A pole-mounted circuit breaker carries its disconnector on a frame behind a steel box, and at each end of the box's rear wall this part takes the pull of the two M12 studs that hold the frame. The wall is 3 mm sheet, joined to the roof by a seam 220 mm above the feet; the studs pass through it 25 mm from the end plate's inner face, 143 and 204 mm above the feet, with their 24 mm heads inside the box, and the frame's flange covers the wall from 115 mm upward. Three line pulls of 500 N, 278 mm above the studs' middle, put 3 x 500 x 278 / (2 x 61) = 3.4 kN on each upper stud, to be taken as 5.5 kN with direct pull, side pull and the frame's weight; the yearly need is 1,200, half for each end.

A stud that pulls with 5.5 kN on 3 mm sheet would dish the wall, so the load has to reach the end plate, which is stiff in its own plane. The pad is a flat piece of S235, 50 x 103 x 6 mm, laser-cut and welded inside the wall. Under the stud heads there are then 9 mm of steel.

Its 50 mm width puts the studs on its middle line and its edge against the end plate, 25 mm away, where it is welded too. Because it is symmetrical about that line, one shape serves both ends of the box.

It begins at 115 mm, level with the frame's flange, and ends at 218 mm, which leaves 2 mm to the roof seam. The two holes are 12.2 mm, so they place the M12 studs 61 mm apart with little play before these are welded on. The pad is welded all round and coated with the box.

The model, in CadQuery:

```python
"""Stud pad. It carries the disconnector's studs out to the end plate.

It lies flat: x counts from the studs' line toward the end plate, y is the height above the feet, and z runs from the wall into the box.
"""

import cadquery as cq

BOX_L = 984
END_T = 4
HOOD_L = BOX_L - 2 * END_T
REAR_SEAM = 220  # the rear wall is butt-welded to the hood here
ARM_Z = (115, 232)
ARM_BOLT_X = 463
ARM_BOLT_Z = (143, 204)
STUD_HOLE = 12.2
STUD_PAD = (50, 6)

wide, thick = STUD_PAD
pad = (
    cq.Workplane("XY", origin=(HOOD_L / 2 - ARM_BOLT_X - wide, ARM_Z[0], 0))
    .box(wide, REAR_SEAM - 2 - ARM_Z[0], thick, centered=False)
    .faces(">Z")
    .workplane(origin=(0, 0, 0))
    .pushPoints([(0, z) for z in ARM_BOLT_Z])
    .hole(STUD_HOLE)
)

result = pad
```
